- Stiffens the inner corners of the plates to which a heavy cart's wheel units are bolted.
- Each plate is 300 mm square and 20 mm thick. It lies under a beam whose vertical web is 160 mm high.
- Measured inward from the web, the plate's edge is 120 mm away at the driven wheels and 150 mm at the casters. The corner bolts are 95 and 125 mm away.
- One part must suit both plates. It stands across the beam, 95 mm before or behind the axle or swivel; the bolts lie at 125 mm. Opposite each place, on the web's other side, an 8 mm stiffener is welded to web and plate and takes the push through the web.
- Worst corner load: a caster with 22 kN on it and 2.2 kN m of tilt toward one corner pushes up with about 12 kN at that bolt.
- Joined to web and plate; indoors; 480 a year.

Twelve kilonewtons at 125 mm from the web bend the plate corner with 1.5 kN m. A 100 mm strip of the bare 20 mm plate would see about 225 MPa and flex. An upright triangle of 8 mm S235 makes that strip the flange of a deep section, and the stress at the web falls to about 72 MPa.

It runs 110 mm along the plate, which stops it 10 mm short of the nearer edge and leaves room for the weld to go round. It rises 80 mm up the web. Both tips are cut to 15 mm noses, because a sharp point would burn away in welding.

Laser cutting gives the outline with no further work. The shape has no hand, so one piece serves all eight places.

The part in OpenSCAD (millimetres):

```openscad
// Gusset. Backs the inner corner of a wheel pad, opposite a stiffener.

$fn = 96;

BEAM_T = 8;
BEAM_X = 720;
PAD = 300;
GUSSET_H = 80;
GUSSET_NOSE = 15;
GUSSET_EDGE = 10;
TRACK = 1500;
WHEEL_X = TRACK / 2;

edge = BEAM_X - WHEEL_X + PAD / 2 - GUSSET_EDGE;

linear_extrude(height = BEAM_T)
    polygon([
        [0, 0],
        [edge, 0],
        [edge, GUSSET_NOSE],
        [GUSSET_NOSE, GUSSET_H],
        [0, GUSSET_H]
    ]);
```
